Each powered thigh of a walking assist is closed by two cover halves that meet on its middle plane. Along the front they leave an opening, which a trim strip must close and which also shows a lamp.

Datum: the knee's axis, X along the thigh to the rear, Y up.
- The covers' outside runs over arcs of radius 10 about (-31, 19), 50 about (20, 7) and 12 about (212, 58), joined by tangents. The covers are 1.5 mm thick.
- The opening is 15 mm wide with corners of 6.5 mm. Seen square to a line that rises 14° through (-45, 20), it runs from 14 to 250 mm.
- The lamp is a bar of 23.8 x 5.8 mm with corners of 2.4 mm, centred at (1.3, 53.4) and facing 112°.
- From X = 84 to 106 a battery leaves no room below the covers' inner face.
- One cover half must come off without the strip.
- Only light knocks. 60 a year.

The strip follows an arc between two straights and has a step all round, which printing in nylon powder gives without a tool. It is painted afterwards.

Its face lies flush with the covers and is 14.2 mm wide and 234 mm long, so 0.4 mm stays free at each side and 1 mm at each end. Below the skin a 1 mm flange reaches 1.5 mm past the opening. One side of the flange is cemented under the fixed cover half; the other lies loose under the half that comes off. The same flange keeps the strip from being pushed out.

The strip is 2.5 mm thick over most of its length. Over the battery's front end everything below the covers' inner face is cut away, flange included, which leaves 1.5 mm, and nothing behind the side gaps there.

A 24.3 x 6.3 mm slot takes the lamp with 0.25 mm round it. A shallow seam crosses the strip near its rear end; it is 1 mm wide, like the gaps at the ends.

The gaps are this wide because strip and covers are both printed and may each stray by 0.3 %, and by at least 0.3 mm: together 1.4 mm along the opening and 0.6 mm across it. With 0.15 mm at each side and end, the strip could be 1.1 mm too long and 0.3 mm too wide, and with 0.1 mm round the lamp the slot could be 0.1 mm too tight; each strip would have to be filed before painting. The wider gaps leave at worst 0.3 mm at each end, 0.1 mm at each side and 0.1 mm round the lamp, which the paint needs. The strip is centred in the opening as it is cemented: then the flange reaches at least 0.8 mm past each end, and closes the gap there even when it is at its widest.

CAD program (CadQuery, mm):

```python
"""Front strip."""

import math
import cadquery as cq

ARC = (325, 215)  # centre of the hollow in the covers' outline, from the knee: along the thigh and above it
SKIN = 1.5
KNEE_CAP_R = 40
THIGH_SKIN = [(0, 0, KNEE_CAP_R), (44, -9, -3), (75, -32, 12), (385, -24, 26), (380, 14, 31), (*ARC, -174), (212, 58, 12), (20, 7, 50), (-31, 19, 10)]
STRIP_W = 15
STRIP_GAP = (0.4, 1)  # free at each side and at each end: printed strip and covers may take up 0.3 and 0.7 of it
STRIP_SEAM = 205
BATTERY_L = 199
BATTERY_U = 186


def polar(r, angle, about=(0, 0)):
    return about[0] + r * math.cos(math.radians(angle)), about[1] + r * math.sin(math.radians(angle))


def slope(line):
    return math.degrees(math.atan2(line[1][1] - line[0][1], line[1][0] - line[0][0]))


def belt(circles):
    """The outline that runs anticlockwise round circles (x, y, r); a negative r is a hollow."""
    ways = [slope((a, b)) - math.degrees(math.asin((b[2] - a[2]) / math.dist(a[:2], b[:2]))) - 90 for a, b in zip(circles, circles[1:] + circles[:1])]
    spans = []
    for (x, y, r), come, go in zip(circles, ways[-1:] + ways, ways):
        turn = (go - come) % 360 if r > 0 else -((come - go) % 360)
        spans.append([polar(r, come + turn * f, (x, y)) for f in (0, 0.5, 1)])
    start, middle, end = spans[0]
    outline = cq.Workplane("XY", origin=(0, 0, -10)).moveTo(*start).threePointArc(middle, end)
    for start, middle, end in spans[1:]:
        outline = outline.lineTo(*start).threePointArc(middle, end)
    return outline.close()


def box(plane, x0, x1, width, z0, z1, r=0):
    """A block on a plane, centred across it, with its corners rounded by r."""
    outline = cq.Sketch().rect(x1 - x0, width)
    if r:
        outline = outline.vertices().fillet(r)
    return cq.Workplane(plane).workplane(offset=z0).center((x0 + x1) / 2, 0).placeSketch(outline).extrude(z1 - z0)


def thigh_side(inset=0):
    return belt([(x, y, r - inset) for x, y, r in THIGH_SKIN]).extrude(20)


FRONT = cq.Plane(origin=(-45, 20, 0), xDir=(*polar(1, 14), 0), normal=(*polar(1, 104), 0))
LAMP = cq.Plane(origin=(*polar(50, 112, (20, 7)), 0), xDir=(*polar(1, 22), 0), normal=(*polar(1, 112), 0))


def strip_zone(more=0, longer=0):
    """The grey strip along the thigh's front."""
    half = STRIP_W / 2 + more
    return box(FRONT, 14 - longer, 250 + longer, 2 * half, -22, 50, half - 1)


def make_front_strip():
    strip = thigh_side().cut(thigh_side(SKIN + 0.5)).intersect(strip_zone(-STRIP_GAP[0], -STRIP_GAP[1]))
    # the flange under the covers' edges, bonded to the fixed half only
    flange = thigh_side(SKIN).cut(thigh_side(SKIN + 1)).intersect(strip_zone(1.5, 1.5))
    # 0.25 round the lamp, as the slot may come out 0.3 small
    lamp = box(LAMP, -12.15, 12.15, 6.3, -8, 3, 2.65)
    # the seam across it
    seam = thigh_side(-1).cut(thigh_side(0.5)).intersect(box(FRONT, STRIP_SEAM, STRIP_SEAM + 1, 20, -22, 50))
    # over the battery's front end
    battery = thigh_side(SKIN).intersect(
        cq.Workplane("XY").box(23, 90, 20, centered=(False, False, True)).translate((BATTERY_U - BATTERY_L / 2 - 3, 0, 0))
    )
    return strip.union(flange).cut(lamp).cut(seam).cut(battery)


result = make_front_strip()
```
